Two pinion shafts drive a robot's wrist. One block in the forearm carries both. Depths run backward from its front face, heights upward from the forearm's seat.

- Shaft axes: 23.5 mm high, 17.5 mm either side of the middle.
- Each shaft: two angular contact bearings 12 × 32 × 10, the front one 0.2 mm proud of the front face and the rear one ending 59.8 mm deep; behind it a lock nut 22 × 4; a tail bearing 10 × 22 × 6 at the rear face.
- Tooth forces at peak: 1.1 kN on one shaft 26 mm ahead of the block, 0.74 kN on the other 47 mm ahead.
- A retainer plate screws to the front, and a motor case to the rear, 102.8 mm deep.
- Forearm pocket: 92 mm wide; lid 42.5 mm above the seat. A cross rib of the lid, 12 mm wide and centred 86.8 mm deep, bears on the block 38 mm above the seat; two M4 screws, 33 mm either side of the middle, hold it there.
- Two 6 mm pins stand in the seat, 86.8 and 52.8 mm deep, 38 mm either side.
- 300 a year.

Gear mesh and bearing life both depend on the seats being in line. Each shaft's seats are therefore bored from the front in one set-up: 32 mm for the main pair, 26 for the lock nut, and 22 reamed through to the rear. The step between the first two is the shoulder against which the retainer clamps the bearings.

The shafts are only 35 mm apart, so 3 mm of metal remains between the big bores. A solid block supports that web over its whole length; bar of 6061 is milled to 102.8 × 90 × 42 mm. Above the bores 2.5 mm remain, and 7.5 below, toward the seat that takes the load.

Four M5 screws hold the block down, their heads sunk 10 mm. They stand 38.5 mm from the middle, outside the bores. One forearm pin has a round hole and the other a slot. Both end faces carry M4 threads for their neighbours, and the rear one also has holes for the motor case's pins. A channel across the top, 22 mm wide and 4 mm deep, takes the lid's rib, and has the two threads for its screws.

The part in build123d (millimetres):

```python
"""Gear block, drawn where it stands in the forearm.

Its front face is x = 576.8, and depths run toward -x. The forearm's seat is y = -64, and heights run toward -y. The middle is z = 0.
"""

import math
from typing import NamedTuple
from build123d import *

FOREARM = 640
NIP = 0.2  # left open under a retainer, so that its screws squeeze the bearing ring
K5 = 0.01  # interference of a bearing ring
SLOT_PLAY, SLOT_RUN = 0.02, 1  # a second dowel's slot: wider than the pin, and free to each side along it
MIDDLE = (0, 0)
PITCH = {3: 0.5, 4: 0.7, 5: 0.8, 6: 1, 8: 1.25, 10: 1.5, 12: 1.75, 14: 1.5, 16: 2, 20: 1.5, 36: 1.5}  # M14, M20 and M36 are fine threads
TAP_DRILL = {3: 2.5, 4: 3.3, 5: 4.2, 6: 5, 8: 6.8, 10: 8.5, 12: 10.2, 14: 12.5, 16: 14, 20: 18.5, 36: 34.5}
CLEARANCE = {3: 3.4, 4: 4.5, 5: 5.5, 6: 6.6, 8: 9, 10: 11, 12: 13.5, 16: 18}
COUNTERBORE = {3: 6.5, 4: 8, 5: 10, 6: 11, 8: 15, 10: 18, 12: 20, 16: 33}
BUSH = {4: (5.5, 8, 1.5, 12), 6: (8, 18, 2, 8), 8: (10, 16, 2, 9)}  # insulating bush: hole, counterbore, collar, shank length


def sign(axis):
    return -1 if axis[0] == "-" else 1


def opposite(axis):
    return ("+" if sign(axis) < 0 else "-") + axis[-1]


def spot(axis, level, at=MIDDLE):
    u, v = at[:2]
    return Vector({"x": (level, u, v), "y": (u, level, v), "z": (u, v, level)}[axis[-1]])


def way(axis):
    return spot(axis, sign(axis))


def seat(axis, level=0, at=MIDDLE, spin=0):
    """The place of a piece whose own z points along the axis."""
    return Plane(spot(axis, level, at), spot(axis, 0, (1, 0)), way(axis)).location * Rot(0, 0, spin)


def polar(radius, angle, centre=MIDDLE):
    return (centre[0] + radius * math.cos(math.radians(angle)), centre[1] + radius * math.sin(math.radians(angle)))


def heading(a, b):
    return math.degrees(math.atan2(b[1] - a[1], b[0] - a[0]))


def swung(point, angle, about=MIDDLE, to=MIDDLE):
    """The point, turned about one centre and carried to another."""
    return polar(math.dist(point, about), heading(about, point) + angle, to)


def rect(u0, u1, v0, v1):
    return [(u0, v0), (u1, v0), (u1, v1), (u0, v1)]


def square(side, centre=MIDDLE, high=None):
    w, h = side / 2, (high or side) / 2
    return rect(centre[0] - w, centre[0] + w, centre[1] - h, centre[1] + h)


def both_sides(half):
    """Points, followed by their mirror images across the first coordinate's axis."""
    return [*half, *((p[0], -p[1], *p[2:]) for p in reversed(half))]


def inset(points, by):
    """The polygon with each side moved inward."""
    turn = math.copysign(1, sum(a[0] * b[1] - b[0] * a[1] for a, b in zip(points, [*points[1:], points[0]])))
    moved = []
    for before, p, after in zip([points[-1], *points], points, [*points[1:], points[0]]):
        m, n = polar(1, heading(before, p) + 90 * turn), polar(1, heading(p, after) + 90 * turn)
        k = by / (1 + m[0] * n[0] + m[1] * n[1])
        convex = math.copysign(1, (m[0] * n[1] - m[1] * n[0]) * turn)
        moved.append((p[0] + k * (m[0] + n[0]), p[1] + k * (m[1] + n[1]), *(r and max(r - by * convex, 1) for r in p[2:])))
    return moved


def corners(points, radius=0):
    """Each corner as its point, or as start, middle and end of its arc. A third number is that corner's own radius."""
    found = []
    for before, p, after in zip([points[-1], *points], points, [*points[1:], points[0]]):
        r = p[2] if len(p) > 2 else radius
        back, on = heading(p, before), heading(p, after)
        half = ((on - back + 180) % 360 - 180) / 2
        leg, deep = r / math.tan(math.radians(abs(half))), r / math.sin(math.radians(abs(half))) - r
        found.append([polar(leg, back, p), polar(deep, back + half, p), polar(leg, on, p)] if r else [p[:2]])
    return found


def outline(axis, level, points, radius=0):
    """A sketch across the axis: a polygon with rounded corners."""
    bends = [[spot(axis, level, p) for p in corner] for corner in corners(points, radius)]
    edges = []
    for corner, following in zip(bends, [*bends[1:], bends[0]]):
        if len(corner) == 3:
            edges.append(Edge.make_three_point_arc(*corner))
        if (following[0] - corner[-1]).length > 1e-6:
            edges.append(Edge.make_line(corner[-1], following[0]))
    return Face(Wire(edges))


def prism(axis, start, end, points, radius=0, mode=Mode.ADD):
    extrude(outline(axis, min(start, end), points, radius), abs(end - start), dir=spot(axis, 1), mode=mode)


def lofted(axis, rows, mode=Mode.ADD):
    """Rows: level, points, corner radius."""
    loft([outline(axis, *row) for row in rows], ruled=True, mode=mode)


def rod(axis, start, end, d, at=MIDDLE):
    return Solid.make_cylinder(d / 2, abs(end - start), Plane(seat("+" + axis[-1], min(start, end), at)))


class Cut(NamedTuple):
    """A machined feature. The tool comes from the side that axis names, and cuts from level top to level floor.

    face, pocket, slot (a fit): at is an outline, d its corner radius. bore (a fit), recess, back (a face cut from behind, through a bore),
    sink, drill, ream, tap (blind), thread (through): at lists centres, d is the diameter, cored that of the hole already there.
    spigot: all between the diameters d and cored goes.
    """
    kind: str
    axis: str
    top: float
    floor: float
    at: list
    d: float = 8
    cored: float = 0
    lead: float = 0

    def solids(self):
        down = -sign(self.axis)
        if self.kind in ("face", "pocket", "slot"):
            return [Solid.extrude(outline(self.axis, self.floor, self.at, self.d), spot(self.axis, self.top - self.floor))]
        if self.kind == "spigot":
            return [rod(self.axis, self.top, self.floor, self.cored, p) - rod(self.axis, self.top, self.floor, self.d, p) for p in self.at]
        found = [rod(self.axis, self.top, self.floor, self.d, p) for p in self.at]
        if self.kind == "tap":
            found += [rod(self.axis, self.floor, self.floor + down * 2 * PITCH[self.d], TAP_DRILL[self.d], p) for p in self.at]
        if self.lead:
            found += [Solid.make_cone(self.d / 2 + self.lead, self.d / 2 - 0.5, self.lead + 0.5, Plane(seat(opposite(self.axis), self.top, p))) for p in self.at]
        return found


def machine(cuts):
    for cut in cuts:
        add(cut.solids(), mode=Mode.SUBTRACT, clean=False)


class Bolts(NamedTuple):
    """A set of screws. Their heads look along axis and bear at level head; the threads in the other piece begin at level joint."""
    d: int
    length: int
    axis: str
    head: float
    joint: float
    at: list
    standard: str = "ISO4762"

    def clear(self, top=None, floor=None):
        return Cut("drill", self.axis, self.head if top is None else top, self.joint if floor is None else floor, self.at, CLEARANCE[self.d])

    def clear_from_behind(self):
        return Cut("drill", opposite(self.axis), self.joint, self.head, self.at, CLEARANCE[self.d])

    def sunk(self, top):
        return Cut("sink", self.axis, top, self.head, self.at, COUNTERBORE[self.d])

    def washered(self, top):
        """The counterbore for screws with washers under their heads."""
        _, across, thick = WASHER[self.d]
        return Cut("sink", self.axis, top, self.head - sign(self.axis) * thick, self.at, across + 0.5)

    def bushed(self, top, floor):
        """The counterbore and the hole for screws that insulating bushes keep off the metal."""
        hole, counterbore, collar, _ = BUSH[self.d]
        under = self.head - sign(self.axis) * collar
        return [Cut("sink", self.axis, top, under, self.at, counterbore), Cut("drill", self.axis, top, floor, self.at, hole)]

    def tapped(self):
        return Cut("tap", self.axis, self.joint, self.head - sign(self.axis) * (self.length + 2 * PITCH[self.d]), self.at, self.d)

    def tapped_through(self, floor):
        return Cut("thread", self.axis, self.joint, floor, self.at, self.d)

    def places(self):
        return [seat(self.axis, self.head, p) for p in self.at]

    def along(self, axis, level=0, centre=MIDDLE):
        """The same screws, given about z, as the link sees them when their piece stands at seat(axis, level, centre)."""
        hand = 1 if axis in ("+x", "-y", "+z") else -1
        return self._replace(axis=axis if self.axis == "+z" else opposite(axis), head=level + sign(axis) * self.head, joint=level + sign(axis) * self.joint,
                             at=[(centre[0] + u, centre[1] + hand * v) for u, v in self.at])


class Dowels(NamedTuple):
    """Pins across a joint at that level. They stand out of their piece along axis, by proud."""
    d: int
    length: int
    axis: str
    joint: float
    proud: float
    at: list

    @property
    def foot(self):
        return self.joint + sign(self.axis) * (self.proud - self.length)

    def seats(self, floor=None):
        return Cut("ream", self.axis, self.joint, self.foot - sign(self.axis) if floor is None else floor, self.at, self.d)

    def mates(self, floor=None):
        return Cut("ream", opposite(self.axis), self.joint, self.joint + sign(self.axis) * (self.proud + 1) if floor is None else floor, self.at, self.d)

    def slot(self, holes, toward):
        """In place of the last pin's hole: a slot that points at the pin or spigot which centres the piece, so that their distance may stray."""
        pin, wide = self.at[-1], self.d + SLOT_PLAY
        return holes._replace(kind="slot", at=[swung(p, heading(toward, pin), to=pin) for p in square(wide + 2 * SLOT_RUN, high=wide)], d=wide / 2)

    def slotted(self, holes):
        """For two pins: a hole and a slot."""
        return [holes._replace(at=self.at[:1]), self.slot(holes, self.at[0])]

    def places(self):
        return [seat(self.axis, self.foot, p) for p in self.at]


class Plate(NamedTuple):
    """A piece milled from plate: an outline between two levels, and its features."""
    axis: str
    top: float
    bottom: float
    points: list
    radius: float
    cuts: list
    bevel: float = 0


WASHER = {6: (6.4, 12, 1.6), 8: (8.4, 16, 1.6), 10: (10.5, 20, 2), 12: (13, 24, 2.5), 16: (17, 30, 3)}  # ISO 7089
J5_AT = (FOREARM, 0)
FORE_OUTER = -110
FORE_RIM = -98
PINION_Y = -87.5
PINION_Z = 17.5
PINIONS = [(PINION_Y, side * PINION_Z) for side in (1, -1)]  # J5, J6
CASE_X = 446
BLOCK_X = 474
BLOCK_SEAT = -64
BLOCK_TOP = -106
RETAINER_X, RETAINER_EAR, PINION_SPAN = 577, 5, 50
PINION_BEARINGS_X = (RETAINER_X - 10 - PINION_SPAN, RETAINER_X - 10)
PINION_THREAD = (PINION_BEARINGS_X[0] - 8, PINION_BEARINGS_X[0] + 1)
RETAINER_BOLTS = Bolts(4, 16, "+x", RETAINER_X + RETAINER_EAR, RETAINER_X - NIP, rect(-93, -74, -39, 39), "ISO7380")
CASE_BOLTS = Bolts(4, 35, "-x", CASE_X, BLOCK_X, [(-96, -37), (-96, 37), (-98, 0)])
CASE_DOWELS = Dowels(4, 12, "-x", BLOCK_X, 6, [(-72, -38), (-72, 38)])
BLOCK_BOLTS = Bolts(5, 40, "-y", BLOCK_SEAT - 32, BLOCK_SEAT, rect(503, 540, -38.5, 38.5))
BLOCK_DOWELS = Dowels(6, 20, "-y", BLOCK_SEAT, 8, [(490, -38), (524, 38)])
RIB_X, RIB_WIDTH = 490, 12  # the cover's cross rib bears on the gear block
FORE_COVER_BOLTS = Bolts(4, 16, "-y", FORE_OUTER + 4.5, FORE_RIM, both_sides([(350, 38), (591, 34), *(polar(52, a, J5_AT) for a in (122, 67, 20))]))
BLOCK_COVER_BOLTS = FORE_COVER_BOLTS._replace(joint=BLOCK_TOP + 4, at=both_sides([(RIB_X, 33)]))
GEAR_BLOCK = Plate("-y", BLOCK_TOP, BLOCK_SEAT, rect(BLOCK_X, RETAINER_BOLTS.joint, -45, 45), 1,
                   [BLOCK_BOLTS.sunk(BLOCK_TOP), BLOCK_BOLTS.clear(), *BLOCK_DOWELS.slotted(BLOCK_DOWELS.mates()), CASE_BOLTS.tapped(), CASE_DOWELS.seats(), RETAINER_BOLTS.tapped(),
                    Cut("pocket", "-y", BLOCK_TOP, BLOCK_COVER_BOLTS.joint, square(RIB_WIDTH + 10, (RIB_X, 0), 112)), BLOCK_COVER_BOLTS.tapped(),
                    Cut("bore", "+x", RETAINER_BOLTS.joint, PINION_BEARINGS_X[0], PINIONS, 32, 0, 0.5), Cut("recess", "+x", PINION_BEARINGS_X[0], PINION_THREAD[0], PINIONS, 26),
                    Cut("ream", "+x", PINION_THREAD[0], BLOCK_X, PINIONS, 22 - K5)])
plate = GEAR_BLOCK

with BuildPart() as piece:
    shoulder = plate.top - sign(plate.axis) * plate.bevel
    prism(plate.axis, plate.bottom, shoulder, plate.points, plate.radius)
    if plate.bevel:
        rim = [(*p, plate.radius)[:3] for p in plate.points]
        lofted(plate.axis, [(shoulder, rim), (plate.top, inset(rim, plate.bevel))])
    machine(plate.cuts)

result = piece.part
```
